Design the frame that hangs a blimp's battery and electronics from its bottom rod. Ten a year, as light as possible.

Datum: on the centre line, 6.2 mm under the rod's centre; x forward, z up.
- Rod: carbon, 1.2 mm wide, 0.8 mm high, along y. It rises by y²/600 to each side. Its ends are already fixed. The balloon's tip is at z = 15.
- Battery: 36 × 20 × 15 mm, 18.9 g, long side along x, top at z = -36. It slides in from behind and takes an 8 mm strap. Its nose must stop at x = 18, since a receiver begins at x = 22.5. Balance wires leave the nose 2 mm under its top.
- Drive board: 8 g loaded, top face at z = -57. Holes of 1.5 mm at (±9.6, ±14.5) take 1.2 × 6 mm screws from below; locating holes of 1.5 mm lie at (12.8, 14.5) and (-12.8, -14.5).
- Three pairs of thin wires come down each side, near y = ±28, and need a tying point.

Expect gentle bumps at 0.2 m/s.

The weight is only about 0.3 N, so the cage is open: two portals of 4 × 1 mm bars, 55 mm apart, joined by side trusses 1.2 mm thick. Laser-sintered PA12 makes hooks, trusses and legs in one piece without a mould.

The rod's ends are fixed, so it can't be threaded through. Each hook is open to the front: the rod enters under a lip, and the cage then drops until the rod lies in a 1.6 mm pocket. The pockets follow the rod's slope of 5°. Glue holds them there.

The battery lies under a shelf with its middle cut out. A 4 mm high band from the front legs stops its nose at x = 18, below the balance wires.

Four tapered legs, 4.2 to 2.7 mm thick, reach the board and leave 6 mm under the battery. Their pilots are drilled 6.2 mm deep for 5.2 mm of screw. Two 1.3 mm pegs locate the board. A headed cleat under each portal keeps the wires' lashing from slipping off.

CAD program (build123d, mm):

```python
"""Cage."""

import math
from build123d import *

CENTRE_Z = 744  # of the balloon's middle; it cancels out below
ROD_T, ROD_W = 0.8, 1.2
HOOP_A, HOOP_B = 312.5, 326  # half the width and half the height of the oval that the rod follows
HOOP_DROP = 6.8  # from the balloon's middle down to the oval's
HOOP_Z = CENTRE_Z - HOOP_DROP
BOARD_T = 0.8
PILOT_D = 0.95
DRILL_STOCK = 0.05
WEB_T = 1
PEG_D = 1.3
SOCKET_PLAY, LEAD_IN = 0.4, 0.3  # room for the glue
CAGE_Z = CENTRE_Z - 339
CAGE_W, CAGE_L, CAGE_H = 22, 56, 36
BAR, BAR_T, BAR_CORNER = 4, 1, 2.5
RAIL_T, RAIL_H, STRUT = 1.2, 3, 1.2  # the side trusses
FLANGE_W = 4  # along each portal's top: it takes a sideways knock from the hook to the trusses
SHELF_W, SHELF_T, SHELF_RIM = 20, 1, 2.5
HOOK_W, HOOK_T, HOOK_ROOF, HOOK_LIP = 4.8, 2.4, 1.6, 0.8
CLEAT_W, CLEAT_H = 3, 3  # under each portal, for the harness's last lashing
LEG_X, LEG_Y, LEG_FOOT, LEG_TIP, LEG_ROOT = 9.6, 14.5, 57, 2.7, 4.2
STOP_H, STOP_T, STOP_DOWN = 4, 1.2, 39.5  # a band from leg to leg round the battery's nose, under its balance lead
PILOT_DEEP, TOE = 6.2, 3.2
PEGS = [(side * (LEG_X + TOE), side * LEG_Y) for side in (-1, 1)]
BATTERY_L = 36
BATTERY_W = 20
ON_FLOOR = (Align.CENTER, Align.CENTER, Align.MIN)
HANGING = (Align.CENTER, Align.CENTER, Align.MAX)


def peg(length=BOARD_T):
    with BuildPart() as pin:
        Cylinder(PEG_D / 2, length, align=HANGING)
        chamfer(pin.edges().sort_by(Axis.Z)[0], LEAD_IN)
    return pin.part


def pilot_hole(depth):
    """For a thread-forming screw that enters at z = 0."""
    r = (PILOT_D - DRILL_STOCK) / 2
    with BuildPart() as hole:
        Cylinder(r, depth, align=ON_FLOOR)
        Cone(r + LEAD_IN, r, LEAD_IN, align=ON_FLOOR)
    return hole.part


portal_y = (CAGE_L - BAR_T) / 2
hook_y = (CAGE_L - HOOK_T) / 2
turn = math.asin(hook_y / HOOP_A)
rod_z = HOOP_Z - HOOP_B * math.cos(turn) - CAGE_Z
slope = math.degrees(math.atan(HOOP_B / HOOP_A * math.tan(turn)))
with BuildPart() as cage:
    with BuildSketch(Plane.XZ.offset(portal_y), Plane.XZ.offset(-portal_y)):
        with Locations((0, -CAGE_H / 2)):
            Rectangle(CAGE_W, CAGE_H)
            RectangleRounded(CAGE_W - 2 * BAR, CAGE_H - 2 * BAR, BAR_CORNER, mode=Mode.SUBTRACT)
        with Locations((0, -CAGE_H - CLEAT_H)):  # the cleat, and the head that keeps the lashing on it
            Rectangle(CLEAT_W, CLEAT_H, align=(Align.CENTER, Align.MIN))
            Rectangle(CLEAT_W + 2 * BAR_T, BAR_T, align=(Align.CENTER, Align.MAX))
    extrude(amount=BAR_T / 2, both=True)
    with GridLocations(0, CAGE_L - FLANGE_W, 1, 2):
        Box(CAGE_W, FLANGE_W, STRUT, align=HANGING)
    for side in (-1, 1):  # two rails, and a strut from each top corner to the root of a leg
        with BuildSketch(Plane.YZ.offset(side * (CAGE_W - RAIL_T) / 2)):
            Rectangle(CAGE_L, STRUT, align=(Align.CENTER, Align.MAX))
            Polygon((0, -CAGE_H), (portal_y, -CAGE_H), (portal_y, STRUT - CAGE_H), (LEG_Y, RAIL_H - CAGE_H), (0, RAIL_H - CAGE_H), align=None)
            Polygon((portal_y - STRUT, 0), (LEG_Y - STRUT / 2, -CAGE_H), (LEG_Y + STRUT / 2, -CAGE_H), (portal_y, 0), align=None)
            mirror(about=Plane.YZ)
        extrude(amount=RAIL_T / 2, both=True)
    with BuildSketch(Plane.XY.offset(-CAGE_H)):  # the battery is strapped under this shelf
        Rectangle(CAGE_W, SHELF_W)
        RectangleRounded(CAGE_W - 2 * RAIL_T, SHELF_W - 2 * SHELF_RIM, 1, mode=Mode.SUBTRACT)
    extrude(amount=SHELF_T)
    with Locations((0, 0, -CAGE_H)), GridLocations(0, 2 * LEG_Y, 1, 2):
        Box(CAGE_W, RAIL_T, RAIL_H, align=ON_FLOOR)  # cross bars over the legs
    with Locations((0, 0, -LEG_FOOT)), GridLocations(2 * LEG_X, 2 * LEG_Y, 2, 2):
        Cone(LEG_TIP / 2, LEG_ROOT / 2, LEG_FOOT - CAGE_H + RAIL_H, align=ON_FLOOR)
    with BuildSketch(Plane.XY.offset(-STOP_DOWN)):  # the battery slides in from behind and seats on this band
        nose, corner = BATTERY_L / 2, BATTERY_W / 2 + LEAD_IN
        Polygon((nose, 0), (nose + STOP_T, 0), (nose + STOP_T, corner + STOP_T / 2), (LEG_X, LEG_Y + STOP_T / 2), (LEG_X, LEG_Y - STOP_T / 2), (nose, corner), align=None)
        mirror(about=Plane.XZ)
    extrude(amount=-STOP_H)
    with BuildSketch(Plane.XY.offset(-LEG_FOOT)):
        with Locations(*[(x - math.copysign(TOE / 2, x), y) for x, y in PEGS]):
            SlotCenterToCenter(TOE, PEG_D + 2 * LEAD_IN)
    extrude(amount=WEB_T)
    with Locations(*[(x, y, -LEG_FOOT) for x, y in PEGS]):
        add(peg())
    with Locations((0, 0, -LEG_FOOT)), GridLocations(2 * LEG_X, 2 * LEG_Y, 2, 2):
        add(pilot_hole(PILOT_DEEP), mode=Mode.SUBTRACT)
    with Locations((0, 0, -BAR / 2)), GridLocations(0, 2 * hook_y, 1, 2):
        Box(HOOK_W, HOOK_T, BAR / 2 + rod_z + ROD_T / 2 + HOOK_ROOF, align=ON_FLOOR)
    for side in (-1, 1):  # the rod enters from the front, under a lip, and the cage drops onto it
        with Locations(Location((0, side * hook_y, rod_z + ROD_T / 2), (side * slope, 0, 0))):
            Box(ROD_W + SOCKET_PLAY, 2 * HOOK_T, HOOK_LIP, align=HANGING, mode=Mode.SUBTRACT)
            with Locations((-(ROD_W + SOCKET_PLAY) / 2, 0, -HOOK_LIP)):
                Box(HOOK_W, 2 * HOOK_T, ROD_T + 2 * LEAD_IN, align=(Align.MIN, Align.CENTER, Align.MAX), mode=Mode.SUBTRACT)

result = cage.part
```
